- 200,000 a year, one on each motor of a toy quadcopter, driving the rotor's wheel.
- The wheel is acetal: 61 teeth, module 0.4, 20°, profile shift −0.35, 4 mm face.
- The axes are parallel and 14.4 mm apart.
- Datum: the motor shaft's free end. The wheel's face lies from 0.2 to 4.2 mm and can rise by another 0.2 mm.
- The 2 mm shaft has a knurl over its last 4.5 mm, mean diameter 2.06 mm.
- The motor's fixed boss begins 5.2 mm from the shaft's end and mustn't be touched.
- Speed 27,000 to 33,000 rpm; torque 5.5 mN m in a hover, 8.2 at full throttle.
- It runs dry, and the motor's heat comes down the shaft.

The centres fix the tooth count: 2 × 14.4 / 0.4 = 72, less 61, gives 11. An unshifted 11-tooth gear would be undercut. A shift of +0.35, close to (17 − 11) / 17, all but avoids that and matches the wheel. It also lifts the root to 3.7 mm across, leaving 0.84 mm of metal round the bore.

Brass conducts the shaft's heat, holds a press fit when hot and runs well against dry acetal. It cuts fast as well: the blank is turned, reamed and parted in one chucking, then hobbed on its bore so that the teeth run true at 33,000 rpm.

The 2.00 mm bore is 0.06 mm under the knurl's mean size, and a lead-in at the motor end starts it straight. At 4.8 mm long, it covers the wheel's face throughout its travel and stops 0.4 mm short of the boss.

The part in FreeCAD (millimetres):

```python
"""Pinion."""

import math
import FreeCAD as App
import Part
from FreeCAD import Vector

MODULE = 0.4
PINION_TEETH = 11
SHIFT = 0.35
PINION_THINNING = 0.03
PINION_LENGTH = 4.8
PINION_BORE = 2


def slope(degrees):
    return math.tan(math.radians(degrees))


def polar(radius, degrees):
    return Vector(radius * math.cos(math.radians(degrees)), radius * math.sin(math.radians(degrees)), 0)


def seat(mouth, floor, d, lead=0.25):
    """A straight bore that fits, with a lead-in."""
    way = math.copysign(1, floor - mouth)
    points = [(0, mouth), (d / 2 + lead, mouth), (d / 2, mouth + way * lead), (d / 2, floor), (0, floor), (0, mouth)]
    profile = Part.Face(Part.makePolygon([Vector(x, 0, z) for x, z in points]))
    return profile.revolve(Vector(0, 0, 0), Vector(0, 0, 1), 360)


def spur(teeth, shift, thinning):
    """An involute wheel of 20 degrees, with a tooth on +x."""
    pitch = MODULE * teeth / 2
    base, tip, root = pitch * math.cos(math.radians(20)), pitch + MODULE * (1 + shift), pitch - MODULE * (1.25 - shift)

    def involute(r):
        a = math.acos(min(base / r, 1))
        return math.tan(a) - a

    def half(r):
        return math.degrees((MODULE * (math.pi / 2 + 2 * shift * slope(20)) - thinning) / (2 * pitch) + involute(pitch) - involute(r))

    radii, edges = (root, (max(root, base) + tip) / 2, tip), []
    for k in range(teeth):
        a = 360 * k / teeth
        up, down = [polar(r, a - half(r)) for r in radii], [polar(r, a + half(r)) for r in radii[::-1]]
        edges += [Part.Arc(*up).toShape(), Part.makeLine(up[-1], down[0]), Part.Arc(*down).toShape(),
                  Part.makeLine(down[-1], polar(root, a + 360 / teeth - half(root)))]
    return Part.Face(Part.Wire(edges))


pinion = spur(PINION_TEETH, SHIFT, PINION_THINNING).extrude(Vector(0, 0, PINION_LENGTH))
pinion = pinion.cut(seat(PINION_LENGTH, 0, PINION_BORE))

result = pinion
Part.show(result)
```
